- Closes the gap between tank and wheel on the left flank of a cleaning robot, and holds a distance sensor.
- Datum: the floor under the rear axle's middle; x forward, y to the left, z up.
- A floor plate above, its underside at z = 304, has M5 threads at (x, y) = (−140, 269), (90, 269), (290, 287) and (447, 254).
- Its edge runs at y = 281 up to x = 162, at 299 from 202 to 378, and at 266 from 418 on.
- Wheel: radius 110 mm, axis at z = 110, y from 254 to 308.
- A brush motor rises to z = 225 between x = 147 and 227.
- The nose cover begins at x = 540, y = 302.
- A handle post stands inside the rear end: its outer face is at y = 228, from x = −206 to −110 and z = 249 to 299.
- Sensor: its rubber boot needs a 54 × 24 mm slot with round ends in a 2 mm wall, at x = −115, z = 268.
- Splashes and trolley knocks.
- 300 a year.

The part is a long visible skirt that takes knocks, so I use 2 mm DC01 sheet, laser cut, folded and powder coated. The sensor's boot asks for the same 2 mm.

Seen from above, the sheet follows the floor plate's edge: its outer face runs at y = 287, 305 and 272, which leaves 4 mm between plate and sheet. Ahead of x = 505 it comes out to 305 again, 3 mm outside the nose cover's side, and it ends 1 mm short of the cover. A short return closes the rear end, up to 2 mm from the handle post.

Four tabs, 40 mm wide, fold inward under the floor plate. Their 5.5 mm holes take M5 screws from below, so no screw shows on the flank.

The lower edge lies at z = 235 over the wheel, and a curve keeps it 13 to 16 mm from the tyre. Ahead of the wheel a tongue drops to z = 172. At x = 124 the edge steps up to z = 240, which clears the brush motor by 15 mm.

The part in build123d (millimetres):

```python
"""Left trim."""

import math
from build123d import *

SIDES = (-1, 1)  # right, left
X, Y, Z = Vector(1, 0, 0), Vector(0, 1, 0), Vector(0, 0, 1)


def flank(y):
    """The plane of a side outline (x, z) at that y; it faces right."""
    return Plane.XZ.offset(-y)


def facing(point, normal, x_dir=None):
    """A place whose z points along the normal."""
    return Plane(point, x_dir=x_dir, z_dir=normal).location


HALF = 305  # half the body's width
NOSE_SEAM = 540
TRIM = 2
TRIM_REAR, TRIM_FOOT, TRIM_TOP, TAB, TAB_HOLE = -184, 238, 300, (40, 28), 18
TRIM_PLAN = [(TRIM_REAR, 230), (TRIM_REAR, 287), (160, 287), (200, HALF), (380, HALF), (420, 272), (475, 272), (505, HALF), (NOSE_SEAM - 1, HALF)]
TRIM_TABS = [(-140, 287), (90, 287), (290, HALF), (447, 272)]
WHEEL_ARCH = [(66, TRIM_FOOT - 3, 110), (106, 172, 4)]
SONAR = (60, 30)
SONAR_REAR = (-115, 268)
RAIL_TOP = 304


def grown(corners, grow, share=1):
    """The corners with their sides moved outward, by one size or by one for each side; the radii follow by that share."""
    points = [Vector(c[0], c[1]) for c in corners]
    grow = grow if isinstance(grow, list) else [grow] * len(corners)
    sense = math.copysign(1, sum(a.cross(b).Z for a, b in zip(points, points[1:] + points[:1])))
    ways = [(b - a).normalized() for a, b in zip(points, points[1:] + points[:1])]
    moved = []
    for k, corner in enumerate(corners):
        sine = ways[k - 1].cross(ways[k]).Z
        point = points[k] + (ways[k - 1] * grow[k] - ways[k] * grow[k - 1]) * (sense / sine)
        moved.append((point.X, point.Y, *(max(r + share * (grow[k] + grow[k - 1]) / 2 * sense * math.copysign(1, sine), 0) for r in corner[2:])))
    return moved


def rounding(point, before, after, radius):
    """Start, middle and end of the arc that rounds a corner."""
    half = math.radians(before.get_angle(after)) / 2
    return point - before * radius * math.tan(half), point + (after - before).normalized() * radius * (1 / math.cos(half) - 1), point + after * radius * math.tan(half)


def outline(corners, grow=0):
    """The face inside rounded corners."""
    corners = grown(corners, grow)
    points = [Vector(c[0], c[1]) for c in corners]
    ways = [(b - a).normalized() for a, b in zip(points, points[1:] + points[:1])]
    bends, edges = [rounding(points[k], ways[k - 1], ways[k], c[2] if len(c) > 2 else 0) for k, c in enumerate(corners)], []
    for bend, following, way in zip(bends, bends[1:] + bends[:1], ways):
        assert (following[0] - bend[2]).dot(way) > -1e-6, f"the radii at {bend[1]} overlap"
        if (bend[0] - bend[2]).length > 1e-6:
            edges.append(Edge.make_three_point_arc(*bend))
        if (bend[2] - following[0]).length > 1e-6:
            edges.append(Edge.make_line(bend[2], following[0]))
    face = Face(Wire(edges))
    return face if face.normal_at().Z > 0 else -face


def four_corners(length, width, radius=0, at=(0, 0)):
    return [(at[0] + u * length / 2, at[1] + v * width / 2, radius) for u, v in ((-1, -1), (1, -1), (1, 1), (-1, 1))]


def oblong(length, width, radius=0, at=(0, 0), grow=0):
    return outline(four_corners(length, width, radius, at), grow)


def oval(length, width, at=(0, 0)):
    return oblong(length, width, width / 2, at)


def offset_path(path, by):
    """An open line of corners, moved to its left."""
    points = [Vector(p[0], p[1]) for p in path]
    lefts = [Z.cross((b - a).normalized()) for a, b in zip(points, points[1:])]
    return [tuple(p + (m + n) * (by / (1 + m.dot(n))))[:2] for p, m, n in zip(points, lefts[:1] + lefts, lefts + lefts[-1:])]


def bent(path, thickness, radius):
    """The section of a sheet that lies to the left of the path, with bends of that inside radius."""
    points = [Vector(*p) for p in path]
    turns = [0, *((b - a).cross(c - b).Z for a, b, c in zip(points, points[1:], points[2:])), 0]
    near = [(*p, radius + thickness * (t > 0) if t else 0) for p, t in zip(path, turns)]
    far = [(*p, radius + thickness * (t < 0) if t else 0) for p, t in zip(offset_path(path, thickness), turns)]
    return outline(near + far[::-1])


def prism(plane, face, length):
    """A face laid on a plane and drawn along its normal."""
    return Solid.extrude(plane * face, plane.z_dir * length)


def across(face, half):
    """A side outline drawn through the machine, half to each side."""
    return prism(flank(half), face, 2 * half)


def flange(point, normal, width, leg, drop, thickness, radius):
    """A square bend whose outer edge passes through the point: one leg level and inward, the other hanging down."""
    inward = -Vector(normal).normalized()
    return prism(Plane(point, x_dir=inward, z_dir=inward.cross(Z)).offset(-width / 2), bent([(leg, 0), (0, 0), (0, -drop)], thickness, radius), width)


def drill(places, diameter, depth, above=0):
    """Holes in the part that is being built, from each place down its z."""
    add([Solid.make_cylinder(diameter / 2, depth + above, Plane(p if isinstance(p, Location) else Pos(*p)).offset(-depth)) for p in places], mode=Mode.SUBTRACT)


def rout(openings, way=None):
    """Openings through a wall of the part that is being built: plane, face, depth. way: where the cutter comes from, if not square to the wall."""
    for plane, face, depth in openings:
        step = plane.z_dir if way is None else way / way.dot(plane.z_dir)
        add(Solid.extrude(Pos(step * 2) * (plane * face), step * -(depth + 2)), mode=Mode.SUBTRACT)


def under(place, z):
    """The screw's place under the tab that is folded in at this place."""
    point = (place * Pos(0, 0, -TAB_HOLE)).position
    return facing((point.X, point.Y, z - TRIM), -Z)


REAR_SONARS = [facing((SONAR_REAR[0], s * TRIM_PLAN[1][1], SONAR_REAR[1]), Y * s, X) for s in SIDES]
TRIM_SCREWS = [under(facing((x, s * y, 0), Y * s), RAIL_TOP) for s in SIDES for x, y in TRIM_TABS]


def sonar_slots(places):
    rout([(Plane(place), oval(SONAR[0] - 6, SONAR[1] - 6), TRIM + 1) for place in places])


lower_edge = [*WHEEL_ARCH, (124, 172, 4), (124, TRIM_FOOT + 2, 10)]

with BuildPart() as trim:
    with BuildSketch():
        add(bent(TRIM_PLAN[::-1], TRIM, TRIM))
    extrude(amount=TRIM_TOP - 2)
    add(across(outline([(TRIM_REAR - 5, TRIM_FOOT - 3), *lower_edge, (NOSE_SEAM, TRIM_FOOT + 2), (NOSE_SEAM, TRIM_TOP + 5), (TRIM_REAR - 5, TRIM_TOP + 5)]), HALF + 5), mode=Mode.INTERSECT)
    add([flange((x, y, RAIL_TOP), Y, *TAB, 12, TRIM, TRIM) for x, y in TRIM_TABS])
    drill(TRIM_SCREWS[len(TRIM_TABS):], 5.5, TRIM)
    sonar_slots(REAR_SONARS[1:])

result = trim.part
```
